- Takes the thread of one M16 bolt that holds a robot's foot to an aluminium profile beam.
- It sits in a pocket under the beam, open to the floor: 96 mm long, 25.4 mm wide, 25 mm deep, its corners rounded to 8 mm radius.
- The bolt comes through the middle of the pocket's roof in a Ø17 hole and ends 16 mm below the roof.
- The roof bears only on a web 18 mm wide along the pocket's middle.
- Bolt tension: 40 kN from tightening, and about 8 kN more when the robot hits a stop.
- The bolt is tightened from above. Nobody can hold anything below.
- Damp floor, indoors. 4,000 a year.

Aluminium under a plain M16 nut would be crushed: its Ø24 mm face finds about 160 mm² of web, or 40,000 / 160 = 250 MPa. A bar 15 mm thick spreads the load, though not over its whole 80 mm, because its ends bend away: at 45° from the thread, which stops 2.5 mm short of the bar's lower face, about 16 + 2 × 12.5 = 41 mm of it bears. That is 41 × 18 less the thread's Ø19 mm mouth, about 460 mm², and even at 48 kN the pressure is down to 105 MPa, two thirds of what the beam's 6063-T6 stands before it yields.

The bar is 25 mm wide in the 25.4 mm pocket, so it can't turn while the bolt is tightened from above. It is 15 mm thick, which uses nearly all of the 16 mm of bolt below the roof and leaves 10 mm to the floor.

Until the bolt catches, the bar lies loose on the floor, and the pocket's round corners let it slide about 1.8 mm either way. Without a lead-in, the bolt could land on the thread's rim and not enter. So both ends of the thread have a 90° countersink to Ø19 mm, and the bar can go in either way up: the bolt's tip is about Ø13.5 mm and can stand 0.5 mm off in its hole, so the mouth must be wider than 13.5 + 2 × (1.8 + 0.5) = 18.1 mm. The usual Ø17 mm would be 1.1 mm too narrow. The two Ø19 mm countersinks leave 10 mm of full thread, sheared at about 48,000 / (10 × 32) = 150 MPa, half of what C45 stands.

Bright-drawn C45 flat bar comes in this section; rolled bar can be 0.75 mm too wide, and would jam in the pocket. It is sawn to length, drilled, countersunk at both ends and tapped M16 right through. Tumbling takes off the burrs, and 8 µm of zinc protects it from floor damp.

CAD program (CadQuery, mm):

```python
"""Nut plate."""

import cadquery as cq

NUT_PLATE = (80, 25, 15)
NUT_THREAD = 16
NUT_MOUTH = 19  # 90 degree countersinks catch the bolt's tip, though the loose bar can lie 1.8 off

result = (
    cq.Workplane("XY", origin=(0, 0, -NUT_PLATE[2]))
    .box(*NUT_PLATE, centered=(True, True, False))
    .faces(">Z")
    .workplane()
    .hole(NUT_THREAD)
    .edges("%CIRCLE")
    .chamfer((NUT_MOUTH - NUT_THREAD) / 2)
)
```
